Design the flat leg of a 1 kg indoor quadcopter; two stand side by side under each of four arms. Measure r from the craft's centre along the arm and height from the floor. The frame's lower plate has its top face at 67 mm and a slot 2.15 mm wide from r 50 to 70. The upper plate lies from 76 to 78 mm, with slots 8.15 × 2.15 mm centred at r 44 and 66. The leg must also fill the gap between the plates as a web, since the motor at r 110 pulls up with 9 N; a pillar under the motor begins at r 99. At the bottom a round foot, 7 mm across, is held between the two legs by an M3 screw at r 96, height 3.5 mm. Leads are tied to the legs, which needs a 3.3 mm hole for a cable tie at r 71, height 46.5 mm. A landing on one foot puts about 60 N on the pair. We need 2,400 a year.

The 2.15 mm slots call for 2 mm sheet. I rout leg and web as one piece of phenolic laminate, so no joint carries the landing moment. The web runs from r 36 to 92, 9 mm high, and is trapped between the plates. Two 8 mm tabs locate it and end 0.1 mm below the upper face. Reliefs of 1.25 mm radius clear the corners where it seats.

From the plate the leg slants outward at about 30°. Measured along the plate it is 17 mm wide at the root, where the moment is greatest, and ends in a 3.5 mm radius round the foot screw. A slot down its middle tapers from 3 to 2.1 mm as the leg narrows, which keeps 3.1 mm of material on each side at the low end; a straight 3 mm slot would leave 2.6 mm. I estimate 100 MPa at about 85 N on the foot, so a drop test must confirm it.

The part in build123d (millimetres):

```python
"""Leg. Flat: x runs outward along the arm, y is the height above the floor."""

import math
from build123d import *

SIDES = (-1, 1)
M3_HOLE = 3.3
SHEET = 2  # thickness of the leg and of the frame's plates
RELIEF = 1.25  # radius of the relief in a routed inside corner
ARM_Z = 78
FRAME_GAP = 9
UPPER_Z = ARM_Z - SHEET
GAP_Z = UPPER_Z - FRAME_GAP
FOOT_R = 96
FOOT_D = 7
FOOT_Z = FOOT_D / 2
LEG_ROOT = (51, 68)
RIB = (36, 92)
LEG_TABS, TAB_L = (44, 66), 8
LEG_SLOT, LEG_SLOT_W = [(75.5, 39), (90, 14)], (3, 2.1)  # it tapers with the leg
LEG_EYE = (71, 46.5)
RIB_SLOT, RIB_SLOT_W = (75, 88), 3


def tapered_slot(centres, widths):
    first, last = map(Vector, centres)
    along = (last - first).normalized()
    flank = math.degrees(math.acos((widths[0] - widths[1]) / 2 / (last - first).length))
    wide = [first + along.rotate(Axis.Z, a) * widths[0] / 2 for a in (flank, 180, -flank)]
    narrow = [last + along.rotate(Axis.Z, a) * widths[1] / 2 for a in (-flank, 0, flank)]
    with BuildSketch() as slot:
        with BuildLine():
            for this, other in ((wide, narrow), (narrow, wide)):
                ThreePointArc(*this)
                Line(this[-1], other[0])
        make_face()
    return slot.sketch


foot = Vector(FOOT_R, FOOT_Z)
roots = [Vector(r, GAP_Z) for r in LEG_ROOT]
heel, toe = [foot + ((p - foot).normalized() * FOOT_Z).rotate(Axis.Z, -s * math.degrees(math.acos(FOOT_Z / (p - foot).length))) for p, s in zip(roots, SIDES)]
armpit = roots[1] + ((toe - roots[1]).normalized() * RELIEF).rotate(Axis.Z, 90)
slot = tapered_slot(LEG_SLOT, LEG_SLOT_W)
with BuildPart() as leg:
    with BuildSketch():
        with BuildLine():
            Polyline(toe, roots[1], roots[0], heel)
            RadiusArc(heel, toe, -FOOT_Z)
        make_face()
        with Locations((sum(RIB) / 2, GAP_Z + FRAME_GAP / 2)):
            RectangleRounded(RIB[1] - RIB[0], FRAME_GAP, 1)
        with Locations(*[(r, UPPER_Z) for r in LEG_TABS]):
            RectangleRounded(TAB_L, 2 * SHEET - 0.2, 0.5)
        with Locations(*[(r + s * (TAB_L / 2 + RELIEF), UPPER_Z) for r in LEG_TABS for s in SIDES], (LEG_ROOT[0] - 0.8, GAP_Z), armpit):
            Circle(RELIEF, mode=Mode.SUBTRACT)
        with Locations((sum(RIB_SLOT) / 2, GAP_Z + FRAME_GAP / 2)):
            SlotOverall(RIB_SLOT[1] - RIB_SLOT[0], RIB_SLOT_W, mode=Mode.SUBTRACT)
        add(slot, mode=Mode.SUBTRACT)
        with Locations(foot, LEG_EYE):
            Circle(M3_HOLE / 2, mode=Mode.SUBTRACT)
    extrude(amount=SHEET)

result = leg.part
```
